Owners lift this lid to empty a floor robot's dust bin, about once a week, without tools. Heights are from the bin's rim, depths from its front face, widths from the robot's middle.

- The dust room's outline runs from 70 mm right to 91.5 mm left, with front corners of radius 8 mm. A fixed tank cover begins 90.2 mm back, in line with the inner face of the room's rear wall.
- Two tabs of that cover, 24 mm wide at 46 mm right and 68 mm left, reach forward to 88.1 mm, with their undersides 1.1 mm up.
- On the bin's front face, lugs 14 wide stand at the same two places, 0.9 mm proud; their lower edges are 8.5 mm under the rim.
- A foam seal 5 mm thick is glued underneath, with two windows, and must be kept from rolling inward.
- A filter stands from the front wall to the rear one, 68 to 80 mm left, between ribs on both walls. Filter and ribs end 3.6 mm under the rim, and the seal's bar between the windows presses on the filter. The air crosses it from right to left.
- Free height above the rim: 2.5 mm. Free room ahead of the front face: 3.8 mm.
- Suction inside: 2,000 Pa. Dust level should be visible.
- 60,000 a year.

The lid is moulded in clear ABS, so the dust shows through.

It is a 2 mm plate, within the 2.5 mm allowed. Suction draws it down with 0.002 x 161 x 90 = 29 N; a plain plate of this size that rests on all four sides would sag about 0.7 mm, and the foam follows that. Rims 1.3 mm thick stand inside the seal's windows. They hold the foam out against the walls and stiffen the plate.

The bin's walls carry the lid on three sides only, though: it ends 0.2 mm short of the rear wall, and the cover's tabs lie above it. From the right wall to the filter's rib, 135 mm, a plain plate would sag 0.0094 x 0.002 x 135⁴ / 1,600 = 3.9 mm at that free edge (1,600 N mm is its bending stiffness), and rims 3.2 mm deep all round would still leave about 2.5 mm. That would drag the foam down the wall by half its height. So the rear rim is 10 mm deep between the right wall and the filter's rib. Together with some 20 mm of the plate it has a second moment of area of 460 mm⁴, and under the edge's share of the suction, roughly 10 N, it sags 5 x 10 x 135³ / (384 x 2,200 x 460) = 0.3 mm. Over the filter's rib the shallow rim drops 0.4 mm before it lands, so the middle of the edge comes down by about 0.3 + 0.4 / 2 = 0.5 mm, a tenth of the foam's height, and the middle of the plate by about 1 mm. The deep rim stands 2.8 mm ahead of the rear wall and ends 2 mm short of the filter's rib, so it clears both as the lid tips in.

At the rear, two places are thinned to 1 mm and slide under the cover's tabs. In front, two snap arms 12 mm wide hang down and catch under the lugs, with 0.1 mm of play. So the lid tips in at the back and clicks shut in front.

Each arm is 8.6 mm long and 1.2 mm thick and bends by up to 0.7 mm as its barb passes the lug: 1.5 x 1.2 x 0.7 / 8.6² = 1.7 % strain. That is high for ABS opened weekly and must be tested over the product's life.

CAD program (FreeCAD, mm):

```python
"""Bin lid, where it lies in the robot: the bin's rim is at z = 64.5 and its front face at y = 34.2; left is toward +x, the rear toward +y."""

import math
import FreeCAD as App
import Part
from FreeCAD import Vector

DRAFT = 0.6
BLADE_DRAFT = 3
BIN_Z, BIN_T, BIN_X, BIN_STEP_X, BIN_Y, TANK_Y = (12.7, 64.5), 2, 91.5, -70, 34.2, 124
BIN_R = 8
LID_SEAL = 4
LID_SQUEEZE = 1.2
BIN_CATCH_X, BIN_CATCH_W, BIN_CATCH_H, BIN_BARB = (-46, 68), 12, 8.6, 0.8  # at each, the lid lies under a tab behind and latches in front
FILTER_X = (68, 80)
FILTER_TOP = 60.9


def tan(angle):
    return math.tan(math.radians(angle))


def rise(corners, z0, z1, draft=DRAFT):
    """A rounded rectangle extruded from z0 up or down to z1, narrowing by its draft."""
    if not draft:
        return Part.Face(rounded(corners, z0)).extrude(Vector(0, 0, z1 - z0))
    inset = abs(z1 - z0) * tan(draft)
    return Part.makeLoft([rounded(corners, z0), rounded(corners, z1, inset)], True, True)


def rounded(corners, z, inset=0):
    """A rectangle of corners (x, y, radius), counterclockwise from the lowest x and y, drawn at z and that much inside."""
    inward = [(1, 1), (-1, 1), (-1, -1), (1, -1)]
    points = [Vector(x + i * inset, y + j * inset, z) for (x, y, _), (i, j) in zip(corners, inward)]
    if not any(r for _, _, r in corners):
        return Part.makePolygon(points + points[:1])
    arcs = []
    for n, (_, _, r) in enumerate(corners):
        r -= inset
        corner = points[n]
        start = corner + (points[n - 1] - corner).normalize() * r
        end = corner + (points[(n + 1) % 4] - corner).normalize() * r
        centre = start + end - corner
        middle = centre + (corner - centre).normalize() * r
        arcs.append(Part.Arc(start, middle, end))
    edges = []
    for arc, following in zip(arcs, arcs[1:] + arcs[:1]):
        edges += [arc.toShape(), Part.LineSegment(arc.EndPoint, following.StartPoint).toShape()]
    return Part.Wire(edges)


def slab(x0, x1, y0, y1, z0, z1, draft=DRAFT, r=0):
    """A rib, pad or pocket that starts on z0."""
    (x0, x1), (y0, y1) = sorted((x0, x1)), sorted((y0, y1))
    return rise([(x0, y0, r), (x1, y0, r), (x1, y1, r), (x0, y1, r)], z0, z1, draft)


def box(x0, x1, y0, y1, z0, z1, r=0):
    return slab(x0, x1, y0, y1, z0, z1, 0, r)


def tapered(profile, width):
    """A side view (x, z) made solid: that wide on z = 0, and narrower above."""
    half = width / 2 + 9 * tan(BLADE_DRAFT)
    points = [Vector(x, -width, z) for x, z in profile]
    side = Part.Face(Part.makePolygon(points + points[:1]))
    return side.extrude(Vector(0, 2 * width, 0)).common(slab(-9, 9, -half, half, -9, 20, BLADE_DRAFT))


def hook(width, height, thick=1.3, barb=0.55, nose=2.2, ramp=0):
    """A snap arm that stands on z = 0, with its barb toward +x at that height. With a ramp under the barb, a pull frees it."""
    back, tip = height * tan(DRAFT), height + ramp
    return tapered([(-back, 0), (0, height), (barb, tip), (barb, tip + 0.4), (-0.2, tip + nose), (-thick, tip + nose), (-thick - 2 * back, 0)], width)


def hook_blade(width, height, barb, ramp=0, below=3):
    """The mould's blade under a snap arm's barb, which leaves a window at the arm's foot."""
    tip, reach = height + ramp, barb + 0.1
    return tapered([(-(height + below) * tan(DRAFT), -below), (reach + (tip + below) * tan(BLADE_DRAFT), -below), (reach, tip), (barb, tip), (0, height)], width)


def dust_corners(inset):
    """The dust room's corners (x, y, radius), that much inside its outline."""
    x0, x1, y0, y1 = BIN_STEP_X + inset, BIN_X - inset, BIN_Y + inset, TANK_Y + 2.4 - inset
    return [(x0, y0, BIN_R - inset), (x1, y0, BIN_R - inset), (x1, y1, 4 - inset), (x0, y1, 4 - inset)]


def seal_windows(inset=0):
    """The corners of the lid seal's two openings, before and behind the filter."""
    (x0, y0, _), _, (x1, y1, _), _ = dust_corners(BIN_T - LID_SQUEEZE + LID_SEAL + inset)
    middle, half, r = sum(FILTER_X) / 2, LID_SEAL / 2 + inset, 3.2 - inset
    return [[(a, y0, r), (b, y0, r), (b, y1, r), (a, y1, r)] for a, b in ((x0, middle - half), (middle + half, x1))]


def bin_catches():
    turn = App.Rotation(Vector(1, 0, 0), 180) * App.Rotation(Vector(0, 0, 1), -90)
    return [App.Placement(Vector(x, BIN_Y - 1, BIN_Z[1]), turn).toMatrix() for x in BIN_CATCH_X]


top, t = BIN_Z[1], BIN_T
lid = rise(dust_corners(0), top, top + t, 0).common(box(-100, 100, 0, TANK_Y + 0.2, 0, 80))
parts = [rise(outer, top, FILTER_TOP + 0.4).cut(rise(inner, FILTER_TOP, top)) for outer, inner in zip(seal_windows(), seal_windows(1.3))]  # rims behind the seal
(x, _, _), _, (_, y, _), _ = seal_windows()[0]
parts.append(slab(x + 4, FILTER_X[0] - 4, y - 1.4, y, top, top - 10))  # the rear rim is deeper up to the filter's rib: nothing under that edge bears the suction
parts += [box(x - BIN_CATCH_W / 2 - 3.5, x + BIN_CATCH_W / 2 + 3.5, BIN_Y - 2.7, BIN_Y + 2, top, top + t, 1) for x in BIN_CATCH_X]
parts += [hook(BIN_CATCH_W, BIN_CATCH_H, 1.1, BIN_BARB, 3).transformed(place) for place in bin_catches()]
lid = lid.multiFuse(parts).removeSplitter()
for place in bin_catches():
    lid = lid.cut(hook_blade(BIN_CATCH_W, BIN_CATCH_H, BIN_BARB).transformed(place))
for x in BIN_CATCH_X:
    lid = lid.cut(box(x - BIN_CATCH_W - 0.3, x + BIN_CATCH_W + 0.3, TANK_Y - 2, TANK_Y + 1, top + 1, top + 3))

result = lid.removeSplitter()
Part.show(result)
```
